- Rear half of a toy robot's right forearm, which hangs from a shoulder ball 19.1 mm across. Datum: the ball's centre; y rearward, z up.
- Ball's tongue: a round bar of 8.8 mm with flats at y ±2.2, down to z -20.5. It enters the forearm's neck and must not twist in it.
- Front half: meets this one at y 0 down to z -19; below that the seam leans forward by 33°. Its two bosses, 4.2 mm across, take 2 mm tapping screws from the rear: one ends at z -14, y 2.2, the other at z -38.5, y -12.7. Screw heads: 3.8 mm.
- One claw is cemented here, facing down, 2.5 mm toward the body at y -14.5, z -44.6. Its foot is 7.2 x 4.6 mm, its recess 3.5 x 2.3 x 0.7 mm.
- 20 N pull at the hand; falls from 0.75 m.
- 100,000 a year.

The seam runs along the widest line of the leaning arm, so this half draws straight to the rear, except at the claw's pad. It is ABS, 1.5 mm thick, which takes falls and bonds well to a claw.

Twist is the main load at the neck. I fill the neck's rear behind y 2.2, so that the tongue's flat lies against a solid face and not only in a round hole. Three fine ribs run round the outside of the neck.

Two wells, 4.2 mm across, take the screw heads. The upper one has a 1.5 mm floor, the lower one 1 mm. At the lower screw the leaning seam would let the halves slide on each other as the screw tightens, so well and boss meet there on a flat square to the screw.

The claw sits on a low pad with a raised key that fits its recess. The key's sides lean 45°, but that doesn't free it: the pad's face lies only 8° off the draw, so the key's front side is undercut by 33° and would lock in a mould that only opens and shuts. So a small slide in the mould forms pad and key, and draws back at least 2 mm, square to the pad. It leaves a fine line round the pad, beside the claw.

The raised plate on the outer side has its lowest corner on the seam, at y -11.7, z -37, where it meets the front half's share of the plate. With a corner further back, say at y -8, z -39.5, an edge would run from there up and forward to the seam; its step of 0.3 mm would face forward and catch in the mould. As it is, all the plate's edges on this half face rearward and draw.

CAD program (build123d, mm):

```python
"""Right forearm back."""

from functools import cache
from math import cos, hypot, pi, radians, sin, tan
from build123d import *

WALL = 1.5
THIN = 1.0
DRAFT, RIB_DRAFT = 1.0, 0.7
PILOT_D = 1.7
CLEAR_D = 2.3
BOSS_D = 4.2
WELL_D = 4.3
LEAD_IN = 0.3
BALL_D = 19.1
TANG_D = 8.8
TANG_T = 4.4
FOREARM = [(-14.4, 2.2, -5.6, -0.2), (-15.3, 4.4, -8, 1.8), (-17, 6.6, -10.8, 3.8), (-20, 8.9, -14.2, 5.6), (-24, 10.4, -17.2, 6.3), (-29, 10.9, -19.8, 5.3),
           (-34, 10.2, -21.5, 2.5), (-38, 8.7, -22, -0.9), (-41, 7, -21.7, -4.7), (-43.3, 5, -21, -8.5), (-44.7, 3.1, -19.9, -12), (-45.3, 1.5, -18.7, -15)]
ELBOW_Z, SEAM_LEAN = -19, 33
NECK_D, NECK_BORE, NECK_Z, NECK_RIBS = 11.8, TANG_D + 0.1, -8.1, 3
CUFF_Z, CUFF = -12.3, [(7.6, -13), (8.6, -20), (5, -26.5)]
PANEL, PANEL_H = [(-7, -19.3), (3, -22), (-2.5, -33.5), (-11.75, -37), (-15.5, -34.5), (-13, -28)], 0.25  # its lowest corner lies on the seam, so that its edges draw
ARM_SCREWS_Z, ARM_PILOTS, ARM_FLOORS = (-14, -38.5), (7.5, 7.6), (WALL, THIN)  # heights; depths of the pilots; floors of the wells
HAND_AT, HAND_LEAN = (0, -8.5, -30.3), 39
CLAW_R, CLAW_REACH, CLAW_SLOPE, CLAWS = 5, 14.9, 38, (0, 120, 240)
CLAW_L = 7.2
CLAW = [(-4.4, 1.6, 0.8), (-0.6, 2.3, 2.2), (4.4, 1.5, 2.7)]  # rows: x, half width, height
KEY_X, KEY_L, KEY_W, KEY_H = -0.9, 3.4, 2.2, 0.7  # locates a claw
PAD_H, PAD_DRAFT = 1.2, 30  # the pad under an inner claw, sunk in the skin
ADD, CUT, KEEP = Mode.ADD, Mode.SUBTRACT, Mode.INTERSECT
UP = (Align.CENTER, Align.CENTER, Align.MIN)


def post(d, root, tip, draft=RIB_DRAFT):
    """A round boss or core pin, d across at its tip, wider by its draft at the root."""
    way = Vector(tip) - Vector(root)
    plane = Plane(root, z_dir=way)
    if not draft:
        return Solid.make_cylinder(d / 2, way.length, plane)
    return Solid.make_cone(d / 2 + way.length * tan(radians(draft)), d / 2, way.length, plane)


def pilot(mouth, bottom, d=PILOT_D):
    """The hole for a tapping screw or a peg, tapered for its core pin."""
    way = Vector(bottom) - Vector(mouth)
    with BuildPart() as hole:
        with Locations(Plane(mouth, z_dir=way)):
            Cone(d / 2, d / 2 - way.length * tan(radians(RIB_DRAFT)), way.length, align=UP)
            Cone(d / 2 + LEAD_IN, d / 2 - 0.1, LEAD_IN + 0.1, align=UP)
    return hole.part


def slab(x=(-99, 99), y=(-99, 99), z=(-99, 199)):
    """All that lies between the given planes."""
    (x0, x1), (y0, y1), (z0, z1) = sorted(x), sorted(y), sorted(z)
    return Solid.make_box(x1 - x0, y1 - y0, z1 - z0, Plane((x0, y0, z0)))


def closed(points):
    return Face(Wire([Edge.make_spline(points, periodic=True, parameters=list(range(len(points) + 1)))]))


def lofted(sections):
    with BuildPart() as solid:
        loft(sections)
    return solid.part


def seam_y(z):
    return min(z - ELBOW_Z, 0) * tan(radians(SEAM_LEAN))


def beside_seam(way):
    """All that lies before (way -1) or behind (way 1) the forearm's seam."""
    with BuildPart() as side:
        with BuildSketch(Plane.YZ):
            Polygon(*[(0, 30), (0, ELBOW_Z), (seam_y(-80), -80), (way * 70, -80), (way * 70, 30)][::way], align=None)
        extrude(amount=50, both=True)
    return side.part


@cache
def forearm_egg(wall=0.0):
    sections = []
    for k, (z, *sizes) in list(enumerate(FOREARM))[2:-2] if wall > 0.5 else enumerate(FOREARM):
        a, b = FOREARM[max(k - 1, 0)], FOREARM[min(k + 1, len(FOREARM) - 1)]
        inset = [wall * min(hypot(1, (b[i] - a[i]) / (b[0] - a[0])), 2.2) * (1.2 if z < -36 else 1) for i in (1, 2, 3)]
        half, front, rear = sizes[0] - inset[0], sizes[1] + inset[1], sizes[2] - inset[2]
        mid = seam_y(z) if z < ELBOW_Z - 2 else (ELBOW_Z - z) / 3 - 1.3
        turns = [pi * (j - 2) / 8 for j in range(16)]
        sections.append(closed([(half * sin(t), mid + cos(t) * (rear - mid if cos(t) > 0 else mid - front), z) for t in turns]))
    return lofted(sections)


def cuff(wall=0.0):
    """The ribbed neck and the barrel under it, or the room inside them."""
    neck, pitch = NECK_D / 2, (NECK_Z - CUFF_Z) / NECK_RIBS
    (r0, z0), middle, (r2, z2) = [(r - wall, z) for r, z in CUFF]
    with BuildPart() as body:
        with BuildSketch(Plane.XZ):
            with BuildLine():
                if wall:
                    inner = neck - (neck - NECK_BORE / 2) * wall / WALL
                    Polyline((r2, z2 + wall), (0, z2 + wall), (0, 30), (inner, 30), (inner, CUFF_Z - wall), (r0, z0 - wall))
                    ThreePointArc((r0, z0 - wall), middle, (r2, z2 + wall))
                else:
                    Polyline((r2, z2), (0, z2), (0, NECK_Z), (neck - 0.4, NECK_Z))
                    for k in range(NECK_RIBS):
                        ThreePointArc((neck - 0.4, NECK_Z - k * pitch), (neck, NECK_Z - (k + 0.5) * pitch), (neck - 0.4, NECK_Z - (k + 1) * pitch))
                    Polyline((neck - 0.4, CUFF_Z), (r0 - 0.5, CUFF_Z - 0.15), (r0, z0))
                    ThreePointArc((r0, z0), middle, (r2, z2))
            make_face()
        revolve(axis=Axis.Z)
    return body.part


def claw_seats(side=1):
    """Where the claws sit on a forearm: x runs to the tip, z out of the skin."""
    return [Location(HAND_AT, (-HAND_LEAN, 0, 0)) * Rot(0, 0, 90 + side * (turn - 90)) * Location((CLAW_R, 0, -CLAW_REACH), (0, 90 + CLAW_SLOPE, 0)) for turn in CLAWS]


def claw_key(play=0.0):
    """Its sides lean 45 degrees; on this half's seat a slide in the mould forms it, square to the pad."""
    with BuildPart() as key:
        with BuildSketch():
            with Locations((KEY_X, 0)):
                Rectangle(KEY_L + 2 * play, KEY_W + 2 * play)
        extrude(amount=KEY_H + play, taper=45)
    return key.part


def claw_pad():
    """A flat as long and wide as a claw's foot, where the skin falls away under it."""
    with BuildPart() as pad:
        for depth in (PAD_H, 0):
            grow = depth * tan(radians(PAD_DRAFT))
            with BuildSketch(Plane.XY.offset(-depth)):
                Ellipse(CLAW_L / 2 + grow, CLAW[1][1] + grow)
        loft()
    return pad.part


def arm_joints():
    """For each screw of the forearm: its height, where the front boss meets the rear well, and where its head bears."""
    return [(z, y, y + floor) for z, y, floor in zip(ARM_SCREWS_Z, (TANG_T / 2, seam_y(ARM_SCREWS_Z[1])), ARM_FLOORS)]


def arm_wells(wall=0.0):
    return [post(WELL_D - 0.1 + 2 * wall, (0, 12, z), (0, seat - (seat - y) * wall / THIN, z), DRAFT) for z, y, seat in arm_joints()]


@cache
def forearm_skin():
    with BuildPart() as panel:  # the raised plate on the outer side
        with BuildSketch(Plane.YZ):
            Polygon(*PANEL[::-1], align=None)
        extrude(amount=15, dir=(1, 0, 0))
        add(forearm_egg(-PANEL_H), mode=KEEP)
    with BuildPart() as skin:
        add(forearm_egg())
        add(panel.part)
        add(cuff())
        add([seat * slab((-7, 7), (-6, 6), (0, 4)) for seat in claw_seats()], mode=CUT)  # flats for the claws
        add([seat * claw_pad() for seat in claw_seats()[1:]])
        add([seat * claw_key() for seat in claw_seats()])
    return skin.part


@cache
def forearm_half(way):
    inside = arm_wells(THIN) if way > 0 else [post(BOSS_D, (0, -25, z), (0, y, z)) for z, y, _ in arm_joints()]
    with BuildPart() as room:
        add(forearm_egg(WALL))
        add(cuff(WALL))
        add(inside, mode=CUT)
        add(slab(y=(way * TANG_T / 2, way * NECK_D), z=(CUFF_Z - WALL + 0.3, 0)), mode=CUT)  # the neck's flats take the tongue's twist
    with BuildPart() as keep:  # the lower screw's boss and well meet flat, across the leaning seam
        z, y, _ = arm_joints()[1]
        add(beside_seam(way))
        add(post(WELL_D + 2 * THIN, (0, y, z), (0, y + 4, z), 0), mode=ADD if way > 0 else CUT)
        add(post(WELL_D + 2 * THIN, (0, y, z), (0, y - 4, z), 0), mode=CUT if way > 0 else ADD)
    with BuildPart() as half:
        add(forearm_skin())
        add(keep.part, mode=KEEP)
        add(room.part, mode=CUT)
        Sphere(BALL_D / 2 + 0.03, rotation=(0, 90, 0), mode=CUT)
        if way > 0:
            add([*arm_wells(), *[post(CLEAR_D, (0, y, z), (0, seat, z), 0) for z, y, seat in arm_joints()]], mode=CUT)
        else:
            add(post(BOSS_D, (0, 0, ARM_SCREWS_Z[0]), (0, TANG_T / 2, ARM_SCREWS_Z[0])))  # the upper boss goes on through the tongue
            add([pilot((0, y, z), (0, y - depth, z)) for (z, y, _), depth in zip(arm_joints(), ARM_PILOTS)], mode=CUT)
    return half.part


with BuildPart() as half:
    add(mirror(forearm_half(1), Plane.YZ, mode=Mode.PRIVATE))

result = half.part
```
